- Middle section of a robot joint's fixed body: it holds the ring gear and passes its 6.3 N m to the front ring.
- Datum: front face, on the front ring. Distances run rearward; 0° is a rim screw.
- Bearing race ring, 31.99 mm, stands on a shoulder at 1.2; the 30.4 mm bore of its foot clears the tips of the gear's screws, which stand 0.3 ahead of the shoulder.
- Ring gear, 31.99 × 4 mm, seats at 3.6; a bearing plate of the same diameter, 1.3 thick, lies behind it. Six M1.6 × 8 screws on 28.4 mm, from 15°, hold both; two 2 mm dowels at 105° and 285° reach 2.2 ahead of the gear.
- A flexing cup, up to 24.14 mm across, turns between shoulder and gear.
- Motor housing: 33.6 mm bore, face at 5.1, clocked by a 1 mm pin on 36.5 mm at 102°.
- On 36.5 mm: M1.4 screws pass at 0° and every 90°, and others end here at 45° and every 90°; M2 link screws may poke in midway.
- Front ring dowels: 2 mm, on 36 mm, at 12° and 192°.
- 1,500 a year; greased inside.

Three neighbours have to share one axis here, so the seats of race ring and gear and the motor housing's pilot are turned in one holding. The material is 7075-T6, strong enough for small threads and much lighter than steel.

A 2.4 mm web separates race ring and gear. It carries the M1.6 threads over its full thickness. If the gear's dowels take all the torque, each carries 6.3 / 0.0284 = 222 N, or 50 MPa on 2.2 mm of web. The web's 24.8 mm bore clears the cup by 0.33 mm at its lobes.

Behind the 40 mm rim, a spigot of 33.59 mm runs to 8.9 mm. It covers gear and bearing plate and centres the motor housing; its wall is 0.8 mm. The rim has clearance holes for the four long screws, threads for the four short ones, and 2.2 mm holes that take the tips of the link's screws.

CAD program (CadQuery, mm):

```python
"""Gear housing."""

import math
import cadquery as cq

SLIP = 0.01  # off the shaft of a pilot
SEAM = 0.12  # chamfer on each side of an outer seam
EDGE = 0.2
LEAD = 0.3  # lead-in of a seat
M1_4 = dict(d=1.4, pitch=0.3, drill=1.1, clear=1.6, head=2.6, key=1.3)
M1_6 = dict(d=1.6, pitch=0.35, drill=1.25, clear=1.8, head=3.0, key=1.5)
M2 = dict(d=2.0, pitch=0.4, drill=1.6, clear=2.2, head=3.8, key=1.5)
DOWEL_D = 2
DOWELS = 2
PIN_D = 1
BODY_D = 40
FLANGE_PROUD = 1.1
BOSS_L = 2.9
RIM_L = 2.9
GEAR_HOUSING_L = 5.1
RIM_PCD, RIM_SCREWS = 36.5, 8
MOUNT_ANGLE = 180 / RIM_SCREWS  # the M2 mounting holes lie midway between the rim screws
RIM_DOWEL_PCD = 36
RIM_DOWEL_ANGLE = 12
PIN_ANGLE = 102
MOTOR_PILOT_D = 33.6
RACE_Z = 4.8
RACE_SPLIT = 0.2
RACE_RING_D = 32
RACE_RING_L = 3.1
SPLINE_D, SPLINE_W, SPLINE_Z, SPLINE_PCD, SPLINE_SCREWS = 32, 4, 10.5, 28.4, 6
SPLINE_ANGLE, DOWEL_ANGLE = 15, 90  # the screws' heads lie between the motor's coils, and each dowel midway between two screws
CUP_ROOM_D = 24.8
PLATE_L = 1.3
RIM_Z = FLANGE_PROUD + BOSS_L
GEAR_HOUSING_Z = RIM_Z + RIM_L
RACE_RING_Z = RACE_Z + RACE_SPLIT
PLATE_Z = SPLINE_Z + SPLINE_W
HOUSING_THREAD_L = 4.1


def polar(diameter, angle):
    return diameter / 2 * math.cos(math.radians(angle)), diameter / 2 * math.sin(math.radians(angle))


def ring_of(diameter, count, start=0):
    return [polar(diameter, start + 360 * k / count) for k in range(count)]


LONG_RIM_HOLES, SHORT_RIM_HOLES = ring_of(RIM_PCD, RIM_SCREWS)[::2], ring_of(RIM_PCD, RIM_SCREWS)[1::2]
RIM_DOWEL_HOLES, PIN_PLACE = ring_of(RIM_DOWEL_PCD, DOWELS, RIM_DOWEL_ANGLE), polar(RIM_PCD, PIN_ANGLE)
SPLINE_HOLES, SPLINE_DOWEL_HOLES = ring_of(SPLINE_PCD, SPLINE_SCREWS, SPLINE_ANGLE), ring_of(SPLINE_PCD, DOWELS, SPLINE_ANGLE + DOWEL_ANGLE)
RACE_PILOT_L = RACE_RING_Z + RACE_RING_L - GEAR_HOUSING_Z
SPLINE_SEAT = SPLINE_Z - GEAR_HOUSING_Z
GEAR_SPIGOT_END = PLATE_Z + PLATE_L - GEAR_HOUSING_Z
MOUNT_RELIEF_D = M2["clear"]  # room for the tips of the link's screws
SPIGOT_D = MOTOR_PILOT_D - SLIP
GEAR_HOUSING_OUTSIDE = [
    (BODY_D / 2 - SEAM, 0),
    (BODY_D / 2, SEAM),
    (BODY_D / 2, GEAR_HOUSING_L - SEAM),
    (BODY_D / 2 - SEAM, GEAR_HOUSING_L),
    (SPIGOT_D / 2, GEAR_HOUSING_L),
    (SPIGOT_D / 2, GEAR_SPIGOT_END - EDGE),
    (SPIGOT_D / 2 - EDGE, GEAR_SPIGOT_END),
]
GEAR_HOUSING_INSIDE = [
    (RACE_RING_D / 2 + SEAM, 0),
    (RACE_RING_D / 2, SEAM),
    (RACE_RING_D / 2, RACE_PILOT_L),
    (CUP_ROOM_D / 2, RACE_PILOT_L),
    (CUP_ROOM_D / 2, SPLINE_SEAT - EDGE),
    (CUP_ROOM_D / 2 + EDGE, SPLINE_SEAT),
    (SPLINE_D / 2, SPLINE_SEAT),
    (SPLINE_D / 2, GEAR_SPIGOT_END - LEAD),
    (SPLINE_D / 2 + LEAD, GEAR_SPIGOT_END),
]

housing = (
    cq.Workplane("XZ")
    .polyline(GEAR_HOUSING_OUTSIDE + GEAR_HOUSING_INSIDE[::-1])
    .close()
    .revolve(360, (0, 0, 0), (0, 1, 0))
)

housing = (
    housing.copyWorkplane(cq.Workplane("XY"))
    .pushPoints(LONG_RIM_HOLES)
    .circle(M1_4["clear"] / 2)
    .cutBlind(GEAR_SPIGOT_END)
    .pushPoints(SHORT_RIM_HOLES)
    .circle(M1_4["drill"] / 2)
    .cutBlind(GEAR_SPIGOT_END)
    .pushPoints(SHORT_RIM_HOLES)
    .circle(M1_4["d"] / 2)
    .cutBlind(HOUSING_THREAD_L)
    .pushPoints(ring_of(RIM_PCD, RIM_SCREWS, MOUNT_ANGLE))
    .circle(MOUNT_RELIEF_D / 2)
    .cutBlind(GEAR_SPIGOT_END)
    .pushPoints(SPLINE_HOLES)
    .circle(M1_6["d"] / 2)
    .cutBlind(GEAR_SPIGOT_END)
    .pushPoints(SPLINE_DOWEL_HOLES + RIM_DOWEL_HOLES)
    .circle(DOWEL_D / 2)
    .cutBlind(GEAR_SPIGOT_END)
    .pushPoints([PIN_PLACE])
    .circle(PIN_D / 2)
    .cutBlind(GEAR_SPIGOT_END)
)

result = housing
```
